Three solenoid valves stand in a row on one block that feeds them: two with oxygen, which can reach 15 bar, and the third with propane at 0.5 bar. The gases must never meet in it. Each valve's coil is 30 mm wide along the row. Each valve plugs in by a spigot 14 mm long, 10.4 mm thick for the first 8 mm and 9.4 mm with an O-ring beyond; a groove 4.1 mm below the block's face takes something to retain it. One hose per gas arrives from the left at a G1/8 fitting. The block sits on a steel bracket. Two M4 screws come up through it, 24 mm apart and 4.4 mm past its surface, the lower one in line with the propane valve. Someone may knock the block with 150 N. Make it for 150 machines a year.

Brass is safe with oxygen and drills cleanly, so the block is a length of 19 x 38 mm flat, 98 mm long, milled and ported from five sides. After that it is degreased and leak-tested.

The coils set the valve spacing: 33 mm leaves 3 mm between them. A 7.5 mm gallery, drilled from the upper end and closed by a G1/8 plug, joins the oxygen inlet to the first two valves. It stops at the inlet. The propane port leads straight into the third valve's bore, and about 17 mm of solid brass separates the gases.

Each valve bore is stepped, 10.5 and 9.4 mm, and reamed where the O-ring seals. The drill's blunt 118-degree cone alone would leave a sharp edge at the step, which can cut the 7 x 1.5 mm O-ring, as that is 10 mm across until it is squeezed; a cut ring leaks gas. So each step has a smooth lead-in at 20 degrees to the bore's axis, 1.1 mm long, from 10.2 down to 9.4 mm. It ends 9.5 mm deep, short of the O-ring's groove at 10 mm. At 15 bar the gas pushes a spigot out with 1.5 x 69 = 104 N, and an M4 set screw from the side holds it.

The walls beside the bores are 4.3 mm. The mounting threads are blind and leave nearly 4 mm of metal under the ports.

The part in CadQuery (millimetres):

```python
"""Manifold."""

import cadquery as cq

INCH = 25.4
RIGHT = (1, 0, 0)
LEFT = (-1, 0, 0)
DOWN = (0, -1, 0)
FRONT = (0, 0, 1)
BACK = (0, 0, -1)
PIPE_D = 9.73  # G1/8 pipe thread
PITCH = {4: 0.7, PIPE_D: 0.907}
LEAD_IN, POINT = 0.3, 0.3  # chamfer at tapped mouths (that of the reamed bores is lost in the wider bore above them); a drill's point for each mm of diameter
MANIFOLD_V = 221
MANIFOLD_W = INCH * 0.75
MANIFOLD_L = 98
MANIFOLD_D = INCH * 1.5
GALLERY_Z = 19
VALVE_YS = (33, 0, -33)
INLET_YS = (-6, -33)
HEAD_SCREWS = (188, 212)
FITTING_IN = 7
UNION_NECK = 10.5
UNION_SEAT = 9.4
UNION_STEP = 8
UNION_IN = 14
SEAT_LEAD, SEAT_SLOPE = 1.2, 0.364  # the O-ring's lead-in ends 1.2 below the wider bore; the tangent of its 20 degrees
KEEP_Z = 4.1
# kind, diameter, places, way, depth, blind
MANIFOLD_HOLES = [
    ("drill", 7.5, [(0, MANIFOLD_L / 2, GALLERY_Z)], DOWN, MANIFOLD_L / 2 - INLET_YS[0], True),
    ("drill", UNION_NECK, [(0, y, MANIFOLD_D) for y in VALVE_YS], BACK, UNION_STEP + 0.3, True),
    ("ream", UNION_SEAT, [(0, y, MANIFOLD_D) for y in VALVE_YS], BACK, UNION_IN + 0.5, True),
    ("tap", 4, [(MANIFOLD_W / 2, y, MANIFOLD_D - KEEP_Z) for y in VALVE_YS], LEFT, (MANIFOLD_W - UNION_NECK) / 2 + 1, False),
    ("tap", PIPE_D, [(-MANIFOLD_W / 2, y, GALLERY_Z) for y in INLET_YS], RIGHT, FITTING_IN + 1.5, True),
    ("tap", PIPE_D, [(0, MANIFOLD_L / 2, GALLERY_Z)], DOWN, FITTING_IN + 1.5, True),
    ("tap", 4, [(0, v - MANIFOLD_V, 0) for v in HEAD_SCREWS], FRONT, 7.5, True),
]


def core(d):
    """The tap drill for a thread."""
    return round(d - PITCH[d] + 0.01, 1)


def bore(kind, d, depth, blind):
    """The solid that a hole removes, from its mouth at the origin along +z."""
    r = d / 2
    if kind == "drill":
        profile = [(0, 0), (r, 0)]
    else:
        profile = [(0, 0), (r + LEAD_IN, 0), (r, LEAD_IN)]
    profile.append((r, depth))
    if blind:
        if kind != "drill":
            step = depth
            if kind == "tap":
                r, depth = core(d) / 2, depth + 2.5 * PITCH[d]
            else:
                r, depth = round(d - 0.2, 1) / 2, depth + 1
            profile += [(r, step), (r, depth)]
        profile.append((0, depth + 2 * r * POINT))
    else:
        profile.append((0, depth))
    return cq.Workplane("XZ").polyline(profile).close().revolve(360, (0, 0), (0, 1)).val()


def drill(body, table):
    """Cuts a hole table into a part."""
    for kind, d, at, way, depth, blind in table:
        tool = bore(kind, d, depth, blind)
        for p in at:
            body = body.cut(cq.Workplane(obj=tool.moved(cq.Plane(origin=p, normal=way).location)))
    return body


manifold = cq.Workplane("XY").box(MANIFOLD_W, MANIFOLD_L, MANIFOLD_D, centered=(True, True, False))
manifold = drill(manifold, MANIFOLD_HOLES)

# lead-ins, so that the steps don't cut the O-rings
lead_in = cq.Solid.makeCone(
    UNION_SEAT / 2 + SEAT_LEAD * SEAT_SLOPE, UNION_SEAT / 2, SEAT_LEAD, cq.Vector(0, 0, 0), cq.Vector(*BACK)
)
manifold = manifold.cut(
    cq.Workplane("XY", origin=(0, 0, MANIFOLD_D - UNION_STEP - 0.3))
    .pushPoints([(0, y) for y in VALVE_YS])
    .eachpoint(lambda loc: lead_in.moved(loc))
)

result = manifold
```
